Design the corner piece that ties the rover's removable floor to its side walls. Three sit along each side, all alike; the outer ones also hold the end plates.

Measure from the body's centre plane and the floor plate's top face.

- Side wall: its inner face is 86.6 mm out at the floor and leans outward by 27° from vertical up to a fold 23 mm above the floor. An M3 screw enters square to it, 9.2 mm up, at the piece's mid-length.
- Floor: an M3 screw comes up 81 mm out, at the piece's mid-length.
- End plate: it stands against the piece's end; its M3 screw is 85 mm out and 15 mm up. Front and rear ends both occur.
- Battery strap: keep 70 mm or more from the centre plane.

The floor and battery, about 1 kg, hang on all six, and come off for service again and again. Twelve a year.

Three plates meet here at odd angles and the floor comes off often, so the threads should be in solid metal. A folded tab would need nuts on three faces. I mill the cleat from 6061-T6 bar.

Its outer face takes the wall's 27° slope, so the wall screw pulls flat on flat. The block is 24 mm long and 20 mm high, which stops 3 mm below the fold. It is 10.6 mm wide at the floor and 20.8 mm at the top, with its inner face 76 mm from the centre plane.

All four holes are M3 with 6 mm of thread, drilled to 7.5 mm. Both ends are tapped, so one piece serves front, middle, rear, left and right. The length keeps the holes apart: the end holes stop 4.5 mm from mid-length, which leaves at least 3 mm of metal beside the wall screw's hole.

The load averages under 2 N a cleat, with more on those nearest the battery. Even all 10 N on one cleat would decide nothing.

The part in build123d (millimetres):

```python
"""Cleat, drawn where it stands on the left side. Y is measured from the body's centre plane; the floor plate's top face is at Z = 178."""

from functools import cache
from math import cos, radians, sin, tan
from build123d import *

BODY_Y = 100
KNEE_Z = 201
BELLY_Z = 178
TUCK = 27
SHEET_T = 1.5
CLEAT_L, CLEAT_Y, CLEAT_TOP, CLEAT_END_HOLE, CLEAT_FOOT_Y, CLEAT_SIDE_Z = 24, 76, 198, (85, 193), 81, 186.5
PITCH = {3: 0.5, 4: 0.7, 5: 0.8}
SHORT_THREAD = 6
UP = (0, 0, 1)
ON_FLOOR = (Align.CENTER, Align.CENTER, Align.MIN)


def outline(points, plane=Plane.XZ):
    """A closed sketch on the given plane."""
    with BuildSketch(plane) as sketch:
        with BuildLine():
            Polyline(*points, close=True)
        make_face()
    return sketch.sketch


def drill(at, along, d, depth, lead=0):
    """A hole, with a 90 degree lead-in or countersink."""
    with Locations(Plane(at, z_dir=along)):
        Cylinder(d / 2, depth, align=ON_FLOOR, mode=Mode.SUBTRACT)
        if lead:
            Cone(d / 2 + lead, d / 2, lead, align=ON_FLOOR, mode=Mode.SUBTRACT)


def core_depth(d, thread):
    return thread + 3 * PITCH[d]


def tap_blind(at, along, d, thread):
    drill(at, along, d, thread)
    drill(at, along, d - PITCH[d], core_depth(d, thread))


TUCK_IN = Vector(0, -cos(radians(TUCK)), sin(radians(TUCK)))  # into the left lower flank


def flank_y(z, inset=0):
    return BODY_Y - (KNEE_Z - z) * tan(radians(TUCK)) - inset / cos(radians(TUCK))


CLEAT_OUTLINE = [(CLEAT_Y, BELLY_Z), (flank_y(BELLY_Z, SHEET_T), BELLY_Z), (flank_y(CLEAT_TOP, SHEET_T), CLEAT_TOP), (CLEAT_Y, CLEAT_TOP)]
FLANK_SCREW = Vector(0, flank_y(CLEAT_SIDE_Z), CLEAT_SIDE_Z)


@cache
def make_cleat():
    with BuildPart() as cleat:
        extrude(outline(CLEAT_OUTLINE, Plane.YZ), CLEAT_L / 2, both=True)
        for side in (-1, 1):
            tap_blind((side * CLEAT_L / 2, *CLEAT_END_HOLE), (-side, 0, 0), 3, SHORT_THREAD)
        tap_blind((0, CLEAT_FOOT_Y, BELLY_Z), UP, 3, SHORT_THREAD)
        tap_blind(FLANK_SCREW + TUCK_IN * SHEET_T, TUCK_IN, 3, SHORT_THREAD)
    return cleat.part


result = make_cleat()
```
